- Runs on the tension screw of a pedal's jaw and passes the springs' push on to it. It must not turn, and it shows the rider the setting.
- Datum: the screw's axis, M4 x 0.7.
- Jaw's back: 2 mm sheet parallel to the axis, its underside 4.6 mm above, with a window 4.4 mm wide over the screw.
- Travel along the screw 2.45 mm.
- Two spring legs come up from below, one on each side, with their inner faces 4.5 mm apart. They press on the plate from behind, 2.2 mm below the axis, with up to 240 N each.
- The jaw's back is 10 mm wide at its tail.
- Wet and gritty; moved only when the rider adjusts.
- 100,000 a year.

This is a flat part with one thread, so it is blanked from strip, drilled, tapped and zinc plated. Mild steel DC01 is enough: two springs pull with 480 N at most, and 2.5 mm of thickness gives 3.6 pitches of M4 thread to share it.

The outline does the rest. A tongue 4 mm wide stands up in the window with 0.2 mm on each side; it stops the plate turning and marks the setting. It ends 0.2 mm below the jaw's outer face, so nothing catches on it. Shoulders on both sides of it slide 0.1 mm under the back and keep the plate square.

Below, two wings, 10 mm across together, take the springs' legs. Between the legs a boss 4.2 mm wide runs down to 3.9 mm below the axis, because the wings alone would leave only 0.2 mm of metal under the thread.

CAD program (CadQuery, mm):

```python
"""Nut plate."""

import cadquery as cq

SCREW_D = 4
SHEET = 2
TAIL_W = 5
SCREW_UNDER = 6.6
NUT_T = 2.5
TONGUE_W, BOSS_W, WING_UNDER, BOSS_UNDER, NUT_SHOULDER = 4, 4.2, 2.2, 3.9, SHEET + 0.1 - SCREW_UNDER
NUT_EDGE = [(0.2 - SCREW_UNDER, TONGUE_W / 2, 0.5), (NUT_SHOULDER, TONGUE_W / 2, 0.3), (NUT_SHOULDER, TAIL_W, 1), (WING_UNDER, TAIL_W, 0.6),
            (WING_UNDER, BOSS_W / 2, 0.3), (BOSS_UNDER, BOSS_W / 2, 1.1)]


def mirrored(corners):
    """The same corners on the other side of the x axis, run through backward."""
    return [(x, -y, *r) for x, y, *r in reversed(corners)]


corners = NUT_EDGE + mirrored(NUT_EDGE)

plate = cq.Workplane("XY").polyline([c[:2] for c in corners]).close().extrude(NUT_T)
for x, y, radius in corners:
    plate = plate.edges(cq.selectors.NearestToPointSelector((x, y, NUT_T / 2))).fillet(radius)

result = plate.faces(">Z").workplane(origin=(0, 0, 0)).hole(SCREW_D)
```
